The fork tilts a robot's tool ±115° about the wrist centre, our datum: x toward the tool, y to the far side.

- Tilt reducer: output face at y −345, 280 pilot, 12 M20 on 360. Its fixed drum, radius 292, reaches from y −170 to −320. A fixed shoulder, radius 254, leads up to it from y −118.
- Tool reducer: seats at x 450, 382 body, 16 M12 on 414.
- Cross shaft: at x 315, along y, in two 90 × 23 bearings between y 87 and 165.
- Far arm, a separate piece: rests at y 135, with M16 at (298, ±118), (352, ±96), (348, ±152) and a 120 bore round the cross shaft.
- The fixed wrist head between the arms sweeps a radius of 205. Its neck, radius 169 over the sling pads, runs back from it along −x, and the fork must clear it at ±115°.

Load: 2,400 kg at x 704. The reducer gives 21 kN m, double for moments. Keep grease in and water out. Thirty a year.

The fork has to go round a fixed drum and head, so only the near arm and the front block are one piece, and the far arm bolts on afterwards. It is a hollow sand casting in ductile iron with 12 mm walls, since most of the load runs round its outside.

The near arm bolts to the tilt reducer through a 35 mm plate. Twelve M20 screws at a 180 mm radius share 42 kN m at worst: 42 / (12 × 0.18) = 19.4 kN each. Screws of class 12.9, tightened to 160 kN, hold 0.15 × 160 = 24 kN each by friction. The arm is open on its outer side so that a wrench reaches them, and its rim is tapped for a cover.

Behind the tool's reducer the block is hollowed to a 300 mm radius, 8 mm clear of the drum. The cross shaft's bearings sit in a boss bored right through from the far side. The boss's outside is a 119.85 mm spigot, which centres the far arm on the same shaft.

The part in CadQuery (millimetres):

```python
"""Wrist fork."""

import math
import cadquery as cq

WALL = 12
STOCK = 3
MILLED_PLAY = 0.15
CASE_PLAY = 0.2
SEAT_GRIP = 0.03  # N7 in the housings
WRIST_MODULE, CROSS_TEETH, WRIST_IDLER_TEETH = 3, 35, 70
CROSS_X = WRIST_MODULE * (CROSS_TEETH + WRIST_IDLER_TEETH)
WRIST_DRUM_A = (170, 320)
PITCH_A = 345
FORK_HUB_R, FORK_R, FORK_A, FORK_CREASE, FORK_NOSE_R = 250, 218, (375, 440), 277, 500
SIDE_COVER_END = FORK_CREASE - 18
BLOCK_BACK, BLOCK_FAR, BLOCK_SEAT = 248, 135, 450
LID_T = 8
CROSS_SEAT = (87, 165)

# bolts: radius, count, thread
PITCH_REDUCER = {"output": 440, "pilot": 280, "output_bolts": (180, 12, 20)}
TOOL_REDUCER = {"body": 382, "case_bolts": (207, 16, 12)}
PILOT_H = 8
PITCH = {5: 0.8, 6: 1, 12: 1.75, 16: 2}
CLEARANCE = {20: 22}


def level(z, x=0, y=0):
    return cq.Plane((x, y, z), (1, 0, 0), (0, 0, 1))


def side(y, x=0, z=0, way=-1):
    """Square to y, looking out along way."""
    return cq.Plane((x, y, z), (1, 0, 0), (0, way, 0))


def end(x, y=0, z=0, way=1):
    """Square to x, looking out along way; its own y is up."""
    return cq.Plane((x, y, z), (0, way, 0), (way, 0, 0))


def polar(r, degrees):
    return r * math.cos(math.radians(degrees)), r * math.sin(math.radians(degrees))


def circle_of(r, count):
    return [polar(r, 180 / count + 360 * k / count) for k in range(count)]


def mirrored(points):
    """The points, and their images in the u axis in reverse order."""
    return [*points, *((u, -v) for u, v in reversed(points))]


def rectangle(u0, u1, v0, v1):
    return [(u0, v0), (u1, v0), (u1, v1), (u0, v1)]


def prism(points, at, start, stop):
    """Extrudes the corners along the plane's normal from start to stop."""
    return cq.Workplane(at).workplane(offset=start).polyline(points).close().extrude(stop - start)


def turned(profile, at):
    """Revolves corners (radius, height) about the plane's normal."""
    half = cq.Plane(at.origin, at.xDir, at.yDir * -1)
    return cq.Workplane(half).polyline(profile).close().revolve(360, (0, 0, 0), (0, 1, 0))


def rod(d, at, start, stop):
    return cq.Workplane(at).workplane(offset=start).circle(d / 2).extrude(stop - start)


def facing(at, d, inner):
    return cq.Workplane(at).circle(d / 2).circle(inner / 2).extrude(STOCK + 1)


def bore(at, d, depth, cored, lead=1):
    """cored: the cut begins at this diameter, inside the cored hole; lead: the chamfer at its mouth."""
    r = d / 2
    mouth = [(r, -lead), (r + lead, 0)] if lead else [(r, 0)]
    return turned([(cored / 2, -depth), (r, -depth), *mouth, (cored / 2, 0)], at)


def spigot(at, d, height, out, inner):
    """Stands on the plane, which is faced out to the diameter out; its top is faced in to inner."""
    r, h, top = d / 2, height, height + STOCK + 1
    return turned([(r, 0), (out / 2, 0), (out / 2, top), (inner / 2, top), (inner / 2, h), (r - 1, h), (r, h - 1)], at)


def holes(at, points, d, depth):
    return cq.Workplane(at).pushPoints(points).circle(d / 2).extrude(-depth)


def tapped(at, points, size, depth):
    """depth is the thread's."""
    drill = round(size - PITCH[size] + 0.01, 1)
    return holes(at, points, drill, depth + 3 * PITCH[size]).union(holes(at, points, size, depth))


CROSS_BEARING = (40, 90, 23)  # bore, outside, width
RETAINER_BOLTS = circle_of(52.5, 4)
GEAR_ARM_BOLTS = [(x, z * way) for x, z in ((298, 118), (352, 96), (348, 152)) for way in (-1, 1)]
SIDE_COVER_BOLTS = [*(polar(FORK_R - 10, a) for a in (90, 150, 210, 270)), (SIDE_COVER_END - 22, FORK_R - 22), (SIDE_COVER_END - 22, 22 - FORK_R)]
SIDE_COVER_A, FORK_PLATE_T = FORK_A[1] - LID_T, 35


def cheek(r, length, start, stop):
    """A plate across the pitch axis, round behind it and square in front."""
    return (
        cq.Workplane(side(0)).workplane(offset=start)
        .moveTo(0, r).lineTo(length, r).lineTo(length, -r).lineTo(0, -r)
        .threePointArc((-r, 0), (0, r)).close()
        .extrude(stop - start)
    )


def fork_block(by):
    """The block that joins the near arm to the tool's reducer."""
    flank = mirrored([(520, FORK_R - by), (320 + by / 2, FORK_R - by), (BLOCK_BACK + by, 90 - by / 3)])
    return (
        prism(flank, side(0), by - BLOCK_FAR + 2, FORK_A[1] - by)
        .intersect(rod(2 * (FORK_NOSE_R - by), side(0), -300, 600))
        .cut(prism(rectangle(BLOCK_SEAT - 2 - by, 600, -228 - by, 200), level(0), -300, 300))
        .cut(rod(2 * (300 + by), side(0), 68 - by, FORK_A[0] + by))
    )


def fork_slope(by):
    """All that lies outside the sloping face."""
    slope = cq.Plane((FORK_CREASE, -FORK_A[1], 0), (0, 0, 1), (0.39, -0.92, 0))
    return cq.Workplane(slope).workplane(offset=-by).rect(2000, 2000).extrude(1000)


def wrist_fork_skin():
    hub = rod(2 * FORK_HUB_R, side(0), WRIST_DRUM_A[1] + 4, FORK_A[0] + 5).faces("<Y").edges().fillet(4)
    skin = (
        fork_block(0)
        .union(cheek(FORK_R, 340, *FORK_A))
        .cut(fork_slope(0))
        .cut(prism(rectangle(-300, SIDE_COVER_END + 1, -300, 300), side(0), SIDE_COVER_A + STOCK, 500))
        .union(hub)
        .union(turned([(0, 392), (208, 392), (223, 407), (223, BLOCK_SEAT + STOCK), (0, BLOCK_SEAT + STOCK)], end(0)))
        .cut(rod(168, side(0, CROSS_X, way=1), BLOCK_FAR - 2, 240))
        .union(rod(127, side(0, CROSS_X, way=1), BLOCK_FAR - 4, CROSS_SEAT[1] + STOCK))
    )
    # pads for the far arm, and dogs; no stop meets these, and the controller alone limits the tilt
    for way in (-1, 1):
        pad = [(x, way * z) for x, z in ((388, 70), (388, 200), (314, 200), (BLOCK_BACK + 2, 88), (BLOCK_BACK + 2, 70))]
        skin = skin.union(prism(pad, side(0, way=1), BLOCK_FAR - 4, BLOCK_FAR + STOCK))
    dog = (
        cq.Workplane(level(175, 301, -245))
        .placeSketch(cq.Sketch().rect(50, 110).vertices().fillet(6))
        .extrude(242 - 175, taper=3)
    )
    return skin.union(dog).union(dog.mirror("XY"))


def wrist_fork_room():
    plate = PITCH_A + FORK_PLATE_T
    pocket = (
        cheek(FORK_R - WALL - 1, SIDE_COVER_END - WALL - 1, plate + 7, 470)
        .union(rod(398, side(0), plate + STOCK, 470))
    )
    for x, z in SIDE_COVER_BOLTS:
        pocket = pocket.cut(rod(18 if x < 200 else 40, side(0, x, z), SIDE_COVER_A - 22, SIDE_COVER_A + STOCK))
    hollow = [
        (0, 280), (239, 280), (239, PITCH_A - STOCK), (144, PITCH_A - STOCK),
        (143, PITCH_A - PILOT_H - STOCK), (124, PITCH_A - PILOT_H - STOCK),
        (124, plate - 12), (158, plate + STOCK), (158, 400), (0, 400)]
    return (
        fork_block(WALL)
        .cut(fork_slope(WALL))
        .cut(prism(rectangle(0, 330, -300, 300), side(0), FORK_A[0] - 30, 500))
        .cut(prism(rectangle(200, 385, -300, 300), side(0, way=1), BLOCK_FAR - 40, 200))
        .cut(rod(116, side(0, CROSS_X, way=1), CROSS_SEAT[0] - 6, BLOCK_FAR))
        .cut(rod(446, end(0), BLOCK_SEAT - 36, BLOCK_SEAT))
        .union(rod(TOOL_REDUCER["body"] - 2 * STOCK, end(0), 404, BLOCK_SEAT + 40))
        .union(rod(84, side(0, CROSS_X, way=1), 60, CROSS_SEAT[1] + 40))
        .union(pocket)
        .union(turned(hollow, side(0)))
    )


piece = wrist_fork_skin().cut(wrist_fork_room())

# near arm: side cover's seat and the pitch reducer's output
plate_face, cover_face = side(-PITCH_A - FORK_PLATE_T), side(-SIDE_COVER_A)
radius, count, size = PITCH_REDUCER["output_bolts"]
piece = (
    piece
    .cut(prism(rectangle(-240, SIDE_COVER_END + 1, -240, 240), cover_face, 0, STOCK + 1))
    .cut(facing(plate_face, 396, 324))
    .cut(holes(plate_face, circle_of(radius, count), CLEARANCE[size], FORK_PLATE_T + 4))
    .cut(tapped(cover_face, SIDE_COVER_BOLTS, 6, 14))
    .cut(spigot(side(-PITCH_A, way=1), PITCH_REDUCER["pilot"] - MILLED_PLAY, PILOT_H, PITCH_REDUCER["output"] + 8, 220))
)

# far side: gear arm's seats and the cross shaft's bearing
far_face, cross_face = side(BLOCK_FAR, CROSS_X, way=1), side(CROSS_SEAT[1], CROSS_X, way=1)
piece = (
    piece
    .cut(prism(rectangle(-80, 76, 64, 230), far_face, 0, STOCK + 1))
    .cut(prism(rectangle(-80, 76, -230, -64), far_face, 0, STOCK + 1))
    .cut(spigot(far_face, 120 - MILLED_PLAY, CROSS_SEAT[1] - BLOCK_FAR, 162, 70))
    .cut(bore(cross_face, CROSS_BEARING[1] - SEAT_GRIP, CROSS_SEAT[1] - CROSS_SEAT[0], 78))
    .cut(bore(side(CROSS_SEAT[0], CROSS_X, way=1), 87, 8, 78, 0))
    .cut(tapped(cross_face, RETAINER_BOLTS, 5, 11))
    .cut(tapped(level(FORK_R, 368), [(0, 0)], 12, 16))
    .cut(tapped(side(BLOCK_FAR, way=1), GEAR_ARM_BOLTS, 16, 30))
)

# nose: the tool reducer's seat
radius, count, size = TOOL_REDUCER["case_bolts"]
piece = (
    piece
    .cut(facing(end(BLOCK_SEAT), 452, 360))
    .cut(bore(end(BLOCK_SEAT), TOOL_REDUCER["body"] + CASE_PLAY, 32, TOOL_REDUCER["body"] - 4 * STOCK))
    .cut(tapped(end(BLOCK_SEAT), circle_of(radius, count), size, 26))
)

result = piece
```
